Please design the backbone of a removable lock bar for an anti-theft cage, 3,000 a year, used outdoors.

It lies on the front of a 50 mm high band, which is flat for 84 mm in the middle and then runs back at 7° on each side. Datum: middle of that face, lower edge; x right, z up. Two 12 mm rods, square to the flat middle, are welded in at x ±114, z 34. A lug 5 mm thick and 25 high comes through at x 3, z 34, and must be enclosed on all sides. A lock housing 78 mm wide is welded on in front, centred on x 0. Inside it, two screws with 10 mm heads at x -16 and 22, z 27, are tightened from behind while the bar is off.

Two hands may pull the bar's ends with 500 N each.

The plate has to lie flat on the band, so it takes the same two 7° bends. It is 5 mm S355MC, 260 mm long and 50 high, laser cut and bent on a press brake. Bare, it would see 500 N x 91 mm / 208 mm³ = 218 MPa beside the housing, below its yield of 355.

A closed window, 12 x 29 mm, surrounds the lug. Its top lies at 48.5 mm, which would leave only 1.5 mm of steel above it, so the middle rises to 54 mm over a width of 70.

The rods cross the wings at a slant, and need 12.7 mm in 5 mm plate; the holes are 13. Two 12 mm holes admit the hex key to the screws, and the band covers them in use. The corners are clipped by 4 mm. Zinc plating follows the welding.

The part in CadQuery (millimetres):

```python
"""Wing plate."""

from math import cos, radians, sin, tan
import cadquery as cq

PLATE = 5
CORNER_R = 2
BAND_H = 50
FLAT_W = 84  # the flat middle of the front
SWEEP = 7  # each half of the front runs back by this angle
BACK_W = 70
ROD_PITCH = 228
ROD_Z = 34
WING_HOLE = 13
WING_W, WING_CLIP = 260, 4
BRIDGE_H = 54  # its middle rises to close over the lug
KEY_X = 3
LOCK_D = 60
LOCK_Z = 59
SHACKLE_R = 25
WINDOW_W, WINDOW_H = 12, 29  # the lug's way through the plate
NEST_D = 62
SCREW_X = 38
SCREW_Z = 66
ACCESS_HOLE = 12
LUG_Z = LOCK_Z - SHACKLE_R
NEST_Z = LOCK_Z + (NEST_D - LOCK_D) / 2  # middle height of the housing's four screws
SCREWS = [(KEY_X + side * SCREW_X / 2, NEST_Z + row * SCREW_Z / 2) for row in (-1, 1) for side in (-1, 1)]  # the lower pair first


def front_y(x, out=0):
    """The swept front at x, or a face that lies `out` in front of it."""
    return (abs(x) - FLAT_W / 2) * tan(radians(SWEEP)) - out / cos(radians(SWEEP))


def mirrored(half):
    return [(-x, y) for x, y in reversed(half) if x] + half


def swept_face(side, out):
    """The plane `out` in front of the left (-1) or right (1) half of the front, with its origin on the rod's axis."""
    x = side * ROD_PITCH / 2
    a = radians(side * SWEEP)
    return cq.Plane(origin=(x, front_y(x, out), ROD_Z), xDir=(cos(a), sin(a), 0), normal=(sin(a), -cos(a), 0))


WING_LINE = mirrored([(FLAT_W / 2 + PLATE * tan(radians(SWEEP / 2)), -PLATE), (WING_W / 2, front_y(WING_W / 2, PLATE))])
BACK_END = WING_W / 2 - PLATE * sin(radians(SWEEP))  # the ends are square to the swept halves
BACK_LINE = mirrored([(FLAT_W / 2, 0), (BACK_END, front_y(BACK_END))])

# bent strip
wing = (
    cq.Workplane("XY")
    .polyline(WING_LINE + BACK_LINE[::-1])
    .close()
    .extrude(BAND_H)
    .edges("|Z and <Y")
    .fillet(2 * PLATE)
)
wing = (
    wing.edges("|Z")
    .edges(cq.selectors.BoxSelector((-FLAT_W / 2 - 1, -1, 0), (FLAT_W / 2 + 1, 1, BAND_H)))
    .fillet(PLATE)
)
wing = (
    wing.edges()
    .filter(lambda e: abs(e.Center().x) > WING_W / 2 - PLATE and e.Length() < 2 * PLATE)
    .chamfer(WING_CLIP)
)

# bridge over the lug
bridge = (
    cq.Workplane("XZ", origin=(0, 0, BRIDGE_H / 2))
    .rect(BACK_W, BRIDGE_H)
    .extrude(PLATE)
    .edges("|Y")
    .fillet(CORNER_R)
)
wing = wing.union(bridge)

for side in (-1, 1):
    wing = wing.cut(cq.Workplane(swept_face(side, PLATE / 2)).circle(WING_HOLE / 2).extrude(PLATE, both=True))

# the lug's window, and the hex key's way to the housing's two lower screws, which the band covers in use
window = (
    cq.Workplane("XZ", origin=(KEY_X, 0, LUG_Z))
    .rect(WINDOW_W, WINDOW_H)
    .extrude(PLATE)
    .edges("|Y")
    .fillet(CORNER_R)
)
access = cq.Workplane("XZ").pushPoints(SCREWS[:2]).circle(ACCESS_HOLE / 2).extrude(PLATE)
wing = wing.cut(window).cut(access)

result = wing
```
